We need a support for the mains cable inside a press's control cabinet, 20 a year. The cable is 24.5 mm thick and has to cross above the mounting plate without hanging on its terminals. Heights count from the plate's top edge, depths from the cabinet's back wall, lengths from the side wall where the cable enters. It comes in at a depth of 355 mm and a height of 10 mm, and its jacket ends at a length of 900 mm. The breaker's terminals are at 1,095 mm, at a depth of 98 mm and 52.5 mm below the edge. The plate stands 25 mm off the wall, and the roof is at 80 mm. Allow for a 100 N pull while the ends are being wired. The cabinet is dry, and it is welded up before painting.

The cable needs a ledge between its entry and the breaker, so this is a single-bend angle in 2.28 mm mild steel, laser cut, folded and welded to the back wall. It is 400 mm long and reaches 189 mm out. Its top lies 17 mm above the plate's edge, which leaves 63 mm under the roof for the cable.

The 35 mm flange turns up. Turned down, it would end behind the mounting plate, where a welding torch can't reach.

Three rows of seven 12 × 4 mm slots, 28 mm apart, let a cable tie pass on both sides of the cable at every 50 mm. The cable lies in the outer lane, 163 mm from the wall, between the depths of its entry and its terminals; the inner lane is spare. A 100 N pull there bends the sheet at the wall with 100 × 163 / (400 × 2.28² / 6) = 47 MPa, well within S235.

The model, in FreeCAD:

```python
"""Tie shelf.

z counts up from the shelf's top, 17 above the mounting plate's edge. y counts away from the back wall,
from the middle row of slots, 149 off that wall. x counts toward the side wall where the cable enters,
from the shelf's middle, 620 off that wall.
"""

import math

import FreeCAD as App
import Part
from FreeCAD import Vector

SHEET = 2.28
POWER_BOX = (1290, 800, 920)
POWER_Y = 925
TIE_SLOT = (12, 4)
TIE_RAIL = (600, 80, 35)
TIE_SHELF_L, TIE_SHELF_AT, TIE_SLOT_PITCH, TIE_LANE = 400, (-2100, 676, 3802), 50, 28  # length, place of the origin in the press, pitch of the slots in a row, pitch of the rows


def bend_radius(thickness):
    return thickness * (1 if thickness < 4 else 1.25)


def tie_slots(length):
    count = length // TIE_SLOT_PITCH - 1
    slots = []
    for i in range(count):
        for j in range(3):
            x = (i - (count - 1) / 2) * TIE_SLOT_PITCH
            y = (j - 1) * TIE_LANE
            corner = Vector(x - TIE_SLOT[0] / 2, y - TIE_SLOT[1] / 2, -SHEET)
            slots.append(Part.makeBox(*TIE_SLOT, 2 * SHEET, corner))
    return slots


back = POWER_Y - POWER_BOX[1] / 2 + 2 * SHEET - TIE_SHELF_AT[1]
front = TIE_RAIL[1] / 2
top = TIE_RAIL[2]
inside = bend_radius(SHEET)
outside = inside + SHEET


def point(y, z):
    return Vector(-TIE_SHELF_L / 2, y, z)


def bend(radius):
    """The quarter arc from the floor to the upright, about the centre of the bend."""
    y, z = back + inside, inside
    middle = radius * math.sqrt(0.5)
    return Part.Arc(point(y, z - radius), point(y - middle, z - middle), point(y - radius, z)).toShape()


profile = Part.Wire([
    Part.makeLine(point(front, 0), point(back + inside, 0)),
    bend(inside),
    Part.makeLine(point(back, inside), point(back, top)),
    Part.makeLine(point(back, top), point(back - SHEET, top)),
    Part.makeLine(point(back - SHEET, top), point(back - SHEET, inside)),
    bend(outside),
    Part.makeLine(point(back + inside, -SHEET), point(front, -SHEET)),
    Part.makeLine(point(front, -SHEET), point(front, 0)),
])
shelf = Part.Face(profile).extrude(Vector(TIE_SHELF_L, 0, 0))
shelf = shelf.cut(Part.makeCompound(tie_slots(TIE_SHELF_L)))

result = shelf
Part.show(result)
```
